This cam stores and releases the spring stroke that snaps a switch's contacts over, swinging 46 degrees to each side of dead centre. With the spindle as origin and the cam at dead centre, x pointing to the spring's fixed end, it carries a spring pin at (32, 0), a drive pin at (-40, 0) and a cover-interlock pin 56 mm out at -51 degrees, all with 6 mm tails, and a sleeve with an 11 mm neck at the centre. A fixed 10 mm post at (-1, -30) must end the swing both ways; the spring pushes with 206 N at dead centre and 60 N at the ends, 13 mm later, so the post is struck with up to 1.7 J at every operation. The switch works indoors, and 2,000 cams are needed a year.

The post is struck at every operation, so wear and battering at the stops govern the material. The cam is laser-cut from 3 mm 16MnCr5 and case-hardened to 58 HRC, 0.3 mm deep, which leaves a tough core. It is baked after zinc plating, so that hydrogen does not embrittle the hard skin.

One curved notch round the post gives both stops, so their spacing is fixed in a single cut. It is 10.4 mm wide, and its 5.2 mm end radii nearly fit the 10 mm post and spread the blow. Beside the drive arm, the cam's corner stands out at (-30, -26), which leaves at least 4.5 mm round the notch's end. A corner at (-27, -23) would leave a tip only 0.4 mm wide there. Hardened from both sides, that tip would have no tough core and could chip off into the switch.

The spring and drive pins sit on opposite arms, 16 and 20 mm wide. The interlock pin cannot have a straight arm, because at -51 degrees the notch would cut through it. Its arm therefore leaves from the spring pin and bends round the notch's end, 10 mm wide. The pins' tails fit 6.2 mm holes and the sleeve's neck an 11.1 mm hole.

The part in OpenSCAD (millimetres):

```openscad
// Cam. The ends of its notch meet the stop post; its interlock arm reaches round that post.

$fn = 96;

PLATE = 3;
AXIS = [114.5, 99];  // the spindle's place in the switch, as STOP_POST is the post's; the cam itself is drawn about the spindle
STOP_POST = [113.5, 69];
TAIL_HOLE = 6.2;
PLAY = 0.4;
STOP_POST_D = 10;
BUSH_NECK = 11;
// about dead centre
CAM_SWING = 46;
DRIVE_R = 40;
TOGGLE_R = 32;
LOCK_R = 56;
LOCK_ANGLE = -51;

function polar(r, angle) = r * [cos(angle), sin(angle)];

drive = [-DRIVE_R, 0];
lock = polar(LOCK_R, LOCK_ANGLE);
toggle = [TOGGLE_R, 0];
CAM_PINS = [drive, lock, toggle];

centre = [0, 0];
elbow = [30, -28];
post = STOP_POST - AXIS;

// The curved slot that a pin needs over the cam's swing.
module track(r, middle, width, swing = CAM_SWING) {
    n = 48;
    first = middle - swing;
    last = middle + swing;
    polygon([
        for (i = [0 : n]) polar(r + width / 2, first + 2 * swing * i / n),
        for (i = [1 : n - 1]) polar(r, last) + polar(width / 2, last + 180 * i / n),
        for (i = [0 : n]) polar(r - width / 2, last - 2 * swing * i / n),
        for (i = [1 : n - 1]) polar(r, first) + polar(width / 2, first + 180 + 180 * i / n)
    ]);
}

module slot(start, end, width) {
    hull()
        for (p = [start, end])
            translate(p) circle(d = width);
}

linear_extrude(PLATE)
    difference() {
        union() {
            circle(13);
            slot(centre, drive, 20);
            slot(centre, toggle, 16);
            slot(toggle, elbow, 10);
            slot(elbow, lock, 10);
            polygon([centre, drive - [4, 6], [-30, -26]]);  // the last corner leaves 4.5 mm round the notch's end
            polygon([centre, elbow, toggle]);
            translate(lock) circle(7);
        }
        track(norm(post), atan2(post.y, post.x), STOP_POST_D + PLAY,
              CAM_SWING - PLAY / 2 / norm(post) * 180 / PI);
        for (p = CAM_PINS)
            translate(p) circle(d = TAIL_HOLE);
        circle(d = BUSH_NECK + 0.1);
    }
```
